A pool robot runs on its brushes, which scrub tiles and liners and also give it grip. This one covers half the width at the rear.

- It goes over a tube 63 mm across and must stay put without glue, so that it can be replaced.
- Along the axis it has 147 mm, from the robot's centre plane to the face of a belt wheel. The other half mirrors it beyond the centre.
- At the wheel's end two opposite keys, 7.8 mm wide and 5.5 mm long, stand 1.2 mm proud of the tube and may drive it.
- The belts beside it run at radius 44 mm and must stay at least 5 mm off the floor; the frame leaves a radius of 55 mm.
- Torque up to 4.3 N m, in both directions.
- Chlorinated water; 20,000 a year.

Grip and scrubbing both ask for something soft, so the brush is a one-piece TPE sleeve of 85 Shore A. It is 145 mm long, which leaves 1 mm free at each end, and 104 mm across, which keeps the belts 8 mm off the floor.

Eighteen rows of fins, 3 mm thick at the root and 1.8 mm at the tip, do the driving. Slits 10 mm deep divide each row into five flaps that bend separately over uneven tiles. Rows of round nubs between them end 1 mm lower, so the fins touch first.

Inside, eighteen ribs stand under the fins on a 61.8 mm circle. Stretched by 1.9%, they grip the tube, and the wheel's keys lie between two of them and drive the sleeve either way. It is injection moulded round a mandrel in a segmented mould, and the soft fins and nubs bend as they come out.

The part in FreeCAD (millimetres):

```python
"""Rear brush."""

import FreeCAD as App
import Part
from FreeCAD import Vector

BRUSH_R = 52
FIN_ROWS, FIN_ROOT_R, FIN_ROOT, FIN_TIP = 18, 37, 3, 1.8
FIN_FLAPS, SLIT, SLIT_DEPTH = 5, 1.5, 10
NUBS_A_FLAP, NUB_D, NUB_TIP_D, NUB_TIP_R = 3, 4.0, 2.8, 51
BRUSH_X, BRUSH_SKIN, BRUSH_RIB, BRUSH_GRIP = 1, 2.5, 2.8, 0.6
TUBE_D = 63
WHEEL_X = 158
STEP_LANE = 11

ORIGIN, Z = Vector(0, 0, 0), Vector(0, 0, 1)


def brush_length(step):
    return WHEEL_X - step - 2 * BRUSH_X


def brush(step):
    """85 Shore A, stretched over its tube, but drawn at its free size.

    Z runs toward the wheel from the sleeve's inner end, 1 mm off the robot's centre plane; the wheel's keys lie on the X axis.
    """
    length, bore = brush_length(step), FIN_ROOT_R - BRUSH_SKIN
    pitch = length / FIN_FLAPS / NUBS_A_FLAP
    nub = Part.makeCone(NUB_D / 2, NUB_TIP_D / 2, NUB_TIP_R - FIN_ROOT_R + 1, Vector(FIN_ROOT_R - 1, 0, 0), Vector(1, 0, 0))

    fin = Part.Face(Part.makePolygon([
        Vector(FIN_ROOT_R - 1, -FIN_ROOT / 2, 0),
        Vector(BRUSH_R, -FIN_TIP / 2, 0),
        Vector(BRUSH_R, FIN_TIP / 2, 0),
        Vector(FIN_ROOT_R - 1, FIN_ROOT / 2, 0),
        Vector(FIN_ROOT_R - 1, -FIN_ROOT / 2, 0),
    ])).extrude(Vector(0, 0, length))
    rib_r = TUBE_D / 2 - BRUSH_GRIP
    rib = Part.makeBox(bore + 1 - rib_r, BRUSH_RIB, length, Vector(rib_r, -BRUSH_RIB / 2, 0))

    # the tube's seams lie under a fin and a rib
    tube = Part.makeCylinder(FIN_ROOT_R, length).cut(Part.makeCylinder(bore, length))
    tube = tube.rotated(ORIGIN, Z, 180 / FIN_ROWS)
    angles = [(row + 0.5) * 360 / FIN_ROWS for row in range(FIN_ROWS)]
    sleeve = tube.multiFuse([s.rotated(ORIGIN, Z, a) for a in angles for s in (fin, rib)]).removeSplitter()

    for k in range(1, FIN_FLAPS):
        base = Vector(0, 0, length * k / FIN_FLAPS - SLIT / 2)
        slit = Part.makeCylinder(BRUSH_R + 1, SLIT, base).cut(Part.makeCylinder(BRUSH_R - SLIT_DEPTH, SLIT, base))
        sleeve = sleeve.cut(slit)

    nubs = [
        nub.translated(Vector(0, 0, (k + 0.5) * pitch)).rotated(ORIGIN, Z, 360 * row / FIN_ROWS)
        for row in range(FIN_ROWS)
        for k in range(FIN_FLAPS * NUBS_A_FLAP)
    ]
    return sleeve.multiFuse(nubs)


result = brush(STEP_LANE)
Part.show(result)
```
